Every tooth of a 36-tooth drone motor stator carries one of these coils, which makes 1,080,000 a year. With its insulation the tooth is 2.9 mm wide and 18.4 mm high, and the coil may occupy it from radius 29.7 to 38.3 mm from the motor axis. Teeth stand 10° apart, and neighbouring coils must not touch. The winding calculation asks for six turns. Each coil carries 28 A rms in short bursts at full lift and about half that in hover, cooled by air drawn through the slots. Both ends must leave on the lower side and reach 2.8 mm below the insulated tooth, where they are joined to the phase wiring.

Loss asks for thick wire. Enamelled copper of 1.1 mm lies in one layer at 1.2 mm pitch and fills radius 30.45 to 38.15 mm. Wire of 1.3 mm at 1.4 mm pitch would need 9.0 mm, and only 8.6 mm is free.

At the narrow inner end of the slot about 0.5 mm remains between neighbouring coils, so a second layer has no room there.

Each half turn is a straight along the flank and a round bend over the end, slanted by half a pitch. Start and finish therefore both point down, as 2.8 mm tails.

About 0.30 m of wire with 0.95 mm² of section has 5.4 mΩ cold. At 28 A that is 4.2 W per coil and 29 A/mm², which suits bursts only. Hover makes about a quarter of that heat.

The part in CadQuery (millimetres):

```python
"""Coil. One layer of wire round one tooth."""

import cadquery as cq

TOOTH_W = 2.5
SHEET, SHEETS = 0.25, 72
STACK_H = SHEET * SHEETS
WIRE_D, TURNS, TURN_PITCH, COIL_START_R = 1.1, 6, 1.2, 31  # star, two parallel paths: 118 rpm a volt; 5.35 N m at 4132 rpm takes 56 A rms and 43 V
COAT_T = 0.2
COIL_HALF, COIL_H = TOOTH_W / 2 + COAT_T + WIRE_D / 2, STACK_H + 2 * COAT_T
TAIL_L = 2.8


def coil_legs():
    """Where the wire passes up and down the flanks of a tooth that points along x."""
    return [(COIL_START_R + k * TURN_PITCH / 2, COIL_HALF * (-1) ** k) for k in range(2 * TURNS)]


legs, half = coil_legs(), COIL_H / 2
edges = []
for k, (x, y) in enumerate(legs):
    way = (-1) ** k
    start = cq.Vector(x, y, -way * half - TAIL_L * (k == 0))
    end = cq.Vector(x, y, way * half - TAIL_L * (k == len(legs) - 1))
    edges.append(cq.Edge.makeLine(start, end))
    if k + 1 < len(legs):
        edges.append(cq.Edge.makeTangentArc(end, cq.Vector(0, 0, way), cq.Vector(*legs[k + 1], way * half)))
wire = cq.Wire.assembleEdges(edges)

coil = (
    cq.Workplane("XY", origin=(*legs[0], -half - TAIL_L))
    .circle(WIRE_D / 2)
    .sweep(wire, transition="transformed")
)

result = coil
```
